Each machine has two long inner links, and in each of them this part joins a slim steel neck to a wider carbon fibre tube on the same axis; 40 a year. The neck is 32 mm across and ends in a shoulder, the datum, from which a spigot of 30.94 mm stands out by 20 mm. The tube measures 50 mm outside and 46 inside and must start 3 mm past the shoulder. The link belongs to a measuring arm, so the joint may have no play. It bends with up to 17 N m, and cables run through the neck, whose bore is 25 mm.

No play and little room point to bonding. Screws would cut the tube's fibres, and a clamp could still shift.

The plug is a ring turned from 6061-T6. Its bore is 31 mm, a close slide on the spigot that keeps the neck in line. Its outside is 45.9 mm for a length of 22 mm, so the epoxy has 0.05 mm all round in the tube. Under 17 N m the peak shear in the glue is 17,000 / (π x 23² x 22) = 0.5 MPa at the tube and 17,000 / (π x 15.5² x 20) = 1.1 MPa at the spigot, both low for epoxy.

A flange, 50 mm across and 3 thick, stops the tube at the asked distance, flush with its outside. The bore's 0.5 mm chamfer leaves no face on the neck's narrow shoulder, so a jig sets the length while the glue cures. The bore goes right through, so the neck's cable way stays open.

The model, in CadQuery:

```python
"""Neck plug. The neck's shoulder lies at z = 0; its spigot and the tube point down, toward -z."""

import cadquery as cq

INNER_D = 50
INNER_BORE = 46
BOND = 0.1

NECK_END = 31
PLUG_LENGTH = 22
PLUG_FLANGE = 3
LEAD_IN = 0.5

# Flange
plug = (
    cq.Workplane("XY")
    .circle(INNER_D / 2)
    .extrude(-PLUG_FLANGE)
    .edges("%CIRCLE")
    .chamfer(LEAD_IN)
)

# Spigot, bonded into the tube
plug = (
    plug.faces("<Z")
    .workplane()
    .circle((INNER_BORE - BOND) / 2)
    .extrude(PLUG_LENGTH)
    .faces("<Z")
    .edges()
    .chamfer(LEAD_IN)
)

# Bore for the neck's end, with a lead-in at both mouths
result = (
    plug.faces("<Z")
    .workplane()
    .hole(NECK_END)
    .edges("%CIRCLE")
    .edges(cq.selectors.RadiusNthSelector(0))
    .chamfer(LEAD_IN)
)
```
